- Job: press together the outer rings of a matched bearing pair in a motor's front cap. Closing the gap ground between them sets the preload.
- Datum: the cap's front end. The cap is threaded M20 × 0.5 for 3 mm, then relieved to 20.2 mm for 1.5 mm. The rings' face lies 4.5 mm deep, in a 19 mm seat.
- Bearing: the outer ring's face runs from 16.8 to 19 mm in diameter; inside that, nothing may touch.
- A 14 mm nut turns within, from the rings' face to 0.5 mm short of the datum.
- The ring may not stand out of the cap.
- Tightening 6 N m, from the front; thrust 375 N. Quantity: 2,000 a year.

The depth of 4.5 mm fixes the length: the ring ends flush when it meets the bearing. The first 3 mm carry the M20 × 0.5 thread, six turns less the chamfers. The last 1.5 mm is a plain nose of 18.8 mm, small enough for the 19 mm seat.

The 16.5 mm bore clears the turning nut by 1.25 mm all round. The nose then bears on the outer ring from 16.8 to 18.8 mm and on nothing else, as the parts inside lie lower.

It is turned from free-cutting steel and blackened. Nose and thread are cut in one chucking, so that the ring presses evenly; a tilted nose would load the bearing on one side.

At 6 N m it pushes with about 6 / (0.2 × 0.020) = 1.5 kN, four times the thrust. Two slots across the front, 2 mm wide and 1 mm deep, take the spanner.

The part in build123d (millimetres):

```python
"""Preload ring. Origin in the slotted face; the nose, toward -z, closes the ground gap between the thrust bearings' outer rings, which preloads them."""

from build123d import *

EDGE = 0.3
BEARING_71800 = (10, 19, 5, 13.1)
LIP_D = 16.5
RING_D = 20
RING_L = 4.5
RING_THREAD = 3
RING_SLOT = (2, 1)
RING_NOSE_D = BEARING_71800[1] - 0.2
TOP = (Align.CENTER, Align.CENTER, Align.MAX)

with BuildPart() as body:
    Cylinder(RING_D / 2, RING_THREAD, align=TOP)
    chamfer(body.edges().filter_by(GeomType.CIRCLE), EDGE)
    Cylinder(RING_NOSE_D / 2, RING_L, align=TOP)
    Hole(LIP_D / 2)
    Box(RING_D, *RING_SLOT, align=TOP, mode=Mode.SUBTRACT)

result = body.part
```
